This shaft takes motor torque into a wheel reducer and links it to a brake beyond the wheel. Datum: the end face of the input hub.

- Input hub: 12 mm bore, 9.5 mm deep, 4 mm key; it runs in its own bearing.
- From the datum toward the brake, 1 to 10 mm: three planets, 36 teeth, module 1, on a 27 mm radius.
- To 37.5 mm: a hollow gear, 17 mm bore, turning at another speed. A washer, 15 x 21 x 0.5 mm, lies in its end at 10.8 to 11.3 mm, between it and this shaft's gear.
- 41 to 49 mm: ball bearing, 12 mm bore.
- 54.5 to 61.5 mm: lip seal for a 12 mm shaft, fitted from the brake end. A 12 mm V-ring follows, to 68 mm.
- 79 to 94 mm: brake hub, 9 mm bore, 3 mm key, held by a circlip.

Torque is 7.2 N m at peak from the hub and 4.2 N m from the brake, at 3000 rpm. The two bearings may stand slightly out of line. 500 a year.

A centre distance of 27 mm with 36-tooth planets leaves 18 teeth for the sun, too small to be bored and keyed on a 12 mm shaft. I cut it in one with the shaft, from 16MnCr5, case-hardened. Each mesh carries 7.2 / (3 x 0.009) = 267 N, about 95 MPa of tooth bending.

Beside the teeth the shaft is 14.4 mm, below their 15.5 mm roots, so the hob runs out freely. Between sun and bearing I neck it to 9 mm over 26.5 mm, with 2 mm radii, and it bends there if the bearings are out of line. Only the brake's torque passes this waist: 16 x 4,200 / (π x 9³) = 29 MPa. It is no thinner than the brake's seat.

A cone from 10.2 to 12 mm leads the seal's lip on. The shaft is turned against the tailstock, keyseated at both ends and hobbed. After hardening, its seats are ground between centres. Plain ends would give the centres nothing to run in, so each end has a centre hole of 60°, drilled 2 mm and 4.5 mm deep, with a 4.25 mm mouth.

CAD program (CadQuery, mm):

```python
"""Sun shaft. z = 0 is its brake end, 97 mm from the brief's datum, and z runs toward the input hub.

Names that end in _X are stations along the same axis, counted the same way; the datum is at station 16.
"""

import math
import cadquery as cq

EDGE = 0.5  # lead-in chamfer
SLIP = 0.03  # comes off a shaft that slides into its bore
LIGHT_PRESS = 0.015  # goes on a shaft that is pressed in under a bearing's seat, which it swells by 0.006 to 0.01
SEAT = 0.006
LIP_CONE = (10.2, 3)  # DIN 3760 lead-in on a shaft for a seal's lip: small end, length


def polar(radius, angle):
    return radius * math.cos(math.radians(angle)), radius * math.sin(math.radians(angle))


TAIL_BEARING = (12, 28, 8)
TAIL_SEAL = (12, 22, 7)
TAIL_X = -25
THRUST = (8, 14, 0.5)
SUN_WASHER = (15, 21, 0.5)  # between this shaft's teeth and the hollow gear
PRESSURE_ANGLE = 20
BACKLASH = 0.06
MODULE_1 = 1
SUN_1 = 18
PLANET_1_X = 6
SUN_1_X = PLANET_1_X - THRUST[2]
HUB_X = 16
SHANK_D = 12
SHANK_L = 9.5
SHANK_KEY, TAIL_KEY = (4, 8, 2.5), (3, 10, 1.8)
SUN_TIP_X, BRAKE_HUB_X, BRAKE_HUB_L, BRAKE_HUB_BORE, CIRCLIP_GROOVE = -81, -63, 15, 9, (8.6, 1.1)
GROOVE_X, (TAIL_TIP_D, TAIL_CONE_L) = BRAKE_HUB_X - BRAKE_HUB_L, LIP_CONE
WAIST_D, WAIST_R, WAIST = 9, 2, (TAIL_X + 2 - SUN_TIP_X, SUN_1_X - 2 - SUN_TIP_X)  # a quill: it bends to what the tail bearing stands off the axis
TAIL_KEY_X, SHANK_KEY_X = BRAKE_HUB_X - BRAKE_HUB_L / 2, HUB_X + EDGE + SHANK_KEY[1] / 2
CENTRE_D, CENTRE_MOUTH, CENTRE_DEPTH, CENTRE_ANGLE = 2, 4.25, 4.5, 60  # a centre hole in each end, for turning and grinding


def tooth_half_angle(module, teeth, thickness, radius):
    """Half the angle that an involute tooth takes up at that radius."""
    involute, pressure = lambda a: math.tan(a) - a, math.radians(PRESSURE_ANGLE)
    base = module * teeth / 2 * math.cos(pressure)
    return math.degrees(thickness / (module * teeth) + involute(pressure) - involute(math.acos(min(base / radius, 1))))


def toothed(module, teeth, thickness, root, tip, z, length):
    """A prism of involute teeth between two radii, with the middle of a tooth on +x."""
    foot = module * teeth / 2 * math.cos(math.radians(PRESSURE_ANGLE))
    middle_r = foot + 0.4 * (tip - foot)
    a, b, c = [tooth_half_angle(module, teeth, thickness, r) for r in (foot, middle_r, tip)]
    pitch = 360 / teeth
    outline = cq.Workplane("XY", origin=(0, 0, z)).moveTo(*polar(root, -a))
    for k in range(teeth):
        middle = k * pitch
        outline = (
            outline.lineTo(*polar(foot, middle - a))
            .threePointArc(polar(middle_r, middle - b), polar(tip, middle - c))
            .threePointArc(polar(tip, middle), polar(tip, middle + c))
            .threePointArc(polar(middle_r, middle + b), polar(foot, middle + a))
            .lineTo(*polar(root, middle + a))
            .threePointArc(polar(root, middle + pitch / 2), polar(root, middle + pitch - a))
        )
    return outline.close().extrude(length)


def tooth_gaps(module, teeth, z, length):
    """What the hob takes from a blank."""
    blank = cq.Workplane("XY", origin=(0, 0, z)).circle(module * (teeth / 2 + 2)).extrude(length)
    return blank.cut(
        toothed(module, teeth, math.pi * module / 2 - BACKLASH, module * (teeth / 2 - 1.25), module * (teeth / 2 + 1.1), z, length)
    )


def keyseat(key, shaft_d, z):
    """The cutter for a keyseat that looks toward +x."""
    floor = cq.Plane(origin=(shaft_d / 2 - key[2], 0, z), xDir=(0, 0, 1), normal=(1, 0, 0))
    return cq.Workplane(floor).slot2D(key[1], key[0]).extrude(key[0])


hub_r = (BRAKE_HUB_BORE - SLIP) / 2
groove_r = CIRCLIP_GROOVE[0] / 2
seal_r = (TAIL_SEAL[0] - SLIP) / 2
bearing_r = (TAIL_BEARING[0] + SEAT) / 2
washer_r = (SUN_WASHER[0] - 0.6) / 2
sun_r = MODULE_1 * (SUN_1 + 2) / 2
shank_r = (SHANK_D + LIGHT_PRESS) / 2
bearing_x = TAIL_X - TAIL_BEARING[2] - EDGE
end_x = HUB_X + SHANK_L

# The half section: radius, station
outside = [
    (0, SUN_TIP_X),
    (hub_r - EDGE, SUN_TIP_X),
    (hub_r, SUN_TIP_X + EDGE),
    (hub_r, GROOVE_X - CIRCLIP_GROOVE[1]),
    (groove_r, GROOVE_X - CIRCLIP_GROOVE[1]),
    (groove_r, GROOVE_X),
    (hub_r, GROOVE_X),
    (hub_r, BRAKE_HUB_X),
    (TAIL_TIP_D / 2, BRAKE_HUB_X),
    (seal_r, BRAKE_HUB_X + TAIL_CONE_L),
    (seal_r, bearing_x),
    (bearing_r, bearing_x),
    (bearing_r, TAIL_X),
    (washer_r - 0.3, TAIL_X),
    (washer_r, TAIL_X + 0.3),
    (washer_r, SUN_1_X),
    (sun_r - EDGE, SUN_1_X),
    (sun_r, SUN_1_X + EDGE),
    (sun_r, HUB_X - EDGE),
    (sun_r - EDGE, HUB_X),
    (shank_r, HUB_X),
    (shank_r, end_x - EDGE),
    (shank_r - EDGE, end_x),
    (0, end_x),
]

waist = (
    cq.Workplane("XY", origin=(0, 0, WAIST[0]))
    .circle(sun_r)
    .circle(WAIST_D / 2)
    .extrude(WAIST[1] - WAIST[0])
    .edges(cq.selectors.RadiusNthSelector(0))
    .fillet(WAIST_R)
)

shaft = (
    cq.Workplane("XZ", origin=(0, 0, -SUN_TIP_X))
    .polyline(outside)
    .close()
    .revolve(360, (0, 0), (0, 1))
    .cut(waist)
    .cut(tooth_gaps(MODULE_1, SUN_1, SUN_1_X - SUN_TIP_X, HUB_X - SUN_1_X))
    .cut(keyseat(TAIL_KEY, BRAKE_HUB_BORE, TAIL_KEY_X - SUN_TIP_X))
    .cut(keyseat(SHANK_KEY, SHANK_D, SHANK_KEY_X - SUN_TIP_X))
)
for end in ("<Z", ">Z"):
    shaft = (
        shaft.faces(end)
        .workplane(origin=(0, 0, 0))
        .cskHole(CENTRE_D, CENTRE_MOUTH, CENTRE_ANGLE, depth=CENTRE_DEPTH)
    )

result = shaft
```
